Two wheels of a site robot share a cradle that rocks 3.2° each way about a lengthwise pin. This piece closes one end of the cradle, holds a wheel drive and carries the rubber buffer that stops the swing.

Datum: the pin's axis, level with the wheel axis.
- Two 3 mm steel cheeks, inner faces 41 mm either side of the wheel axis, reach 193 mm out. At that end their tops are 60 mm up, below the buffer's base.
- Gearbox flange: 60 mm square, inner face of the joint at 190 mm. Pilot 50 mm, 6 mm long; it must enter the bearing housing outside by 2 mm or more. Four M5 screws on a 70 mm circle, at 45°.
- The motor stands upright, out to 132 mm.
- Buffer: 40 mm wide, M8 stud pointing down, centre 163 mm out, base 72 mm up.
- Loads: 1,000 N at the wheel, 300 mm out; 1,800 N down on the buffer when one wheel hangs free.
- Ground: 80 mm below the axis; keep 25 mm clear.
- Quantity: 300 a year.

One folded plate can do both jobs. Its upright face, 82 mm wide, fits between the cheeks and is welded along both edges, so the wheel's moment passes into them. The top folds inward as a tab for the buffer.

I choose 3 mm S500MC, laser-cut and bent to a 5 mm inner radius, which welds well to the cheeks. At 3 mm the gearbox pilot still enters the housing by 3 mm. The centre hole is 50.5 mm, so the housing and not this plate centres the gearbox.

The tab ends 143 mm out, 11 mm clear of the motor. The buffer pushes 28.5 mm from the upright's middle, so in S235 the fold would yield at 235 × (82 × 3² / 6) / 28.5 = 1,010 N, 790 N short of a hanging wheel's 1,800 N. In S500MC it carries 500 × (82 × 3² / 6) / 28.5 = 2,160 N. This steel needs an inner radius of at least its thickness, 3 mm; 5 mm strains the fold less, and the tab is still flat out to 185 mm, 2 mm past the buffer's edge. The lower edge lies 41 mm under the axis, 39 mm above the ground.

CAD program (OpenSCAD, mm):

```openscad
// Rocker end. About the rocker's pin: the plate that a drive bolts to, with a tab for the buffer.

$fn = 96;

PLATE = 3;
GAP = 0.5;
WEB_X = 190;
WEB_OUT = WEB_X + PLATE;
WHEEL_R = 80;
SERVO_PILOT = 50;
SERVO_CIRCLE = 70;
ROCKER_W = 41;
ROCKER_TOP = 152;
BUFFER_X = 163;
ROCKER_BEND = 5 / PLATE;  // inner radius 5; S500MC of this thickness needs at least 3
CLEARANCE = [[3, 3.4], [3.5, 3.9], [4, 4.5], [5, 5.5], [6, 6.6], [8, 9]];

top = ROCKER_TOP - WHEEL_R;
eps = 0.01;

function bolt_circle(d, count = 4, start = 45) =
    [for (k = [0 : count - 1]) let (a = start + 360 * k / count) d / 2 * [cos(a), sin(a)]];

function arc(centre, r, start, end, steps = $fn / 4) =
    [for (k = [0 : steps]) let (a = start + (end - start) * k / steps) centre + r * [cos(a), sin(a)]];

// A hole through a plate, from its low face along z.
module bore(d, length) {
    translate([0, 0, -eps])
        cylinder(d = d, h = length + 2 * eps);
}

// The bent sheet seen from the side: x across, z up.
module section() {
    inner = ROCKER_BEND * PLATE;
    outer = inner + PLATE;
    centre = [WEB_OUT - outer, top - outer];
    polygon(concat(
        [[WEB_X, -41], [WEB_OUT, -41]],
        arc(centre, outer, 0, 90),
        [[BUFFER_X - 20, top], [BUFFER_X - 20, top - PLATE]],
        arc(centre, inner, 90, 0)
    ));
}

difference() {
    rotate([90, 0, 0])
        linear_extrude(height = 2 * ROCKER_W, center = true)
            section();

    // the drive's pilot and bolts
    translate([WEB_X, 0, 0])
        rotate([0, 90, 0]) {
            bore(SERVO_PILOT + GAP, PLATE);
            for (p = bolt_circle(SERVO_CIRCLE))
                translate(p)
                    bore(lookup(5, CLEARANCE), PLATE);
        }

    // the buffer's bolt
    translate([BUFFER_X, 0, top - PLATE])
        bore(lookup(8, CLEARANCE), PLATE);
}
```
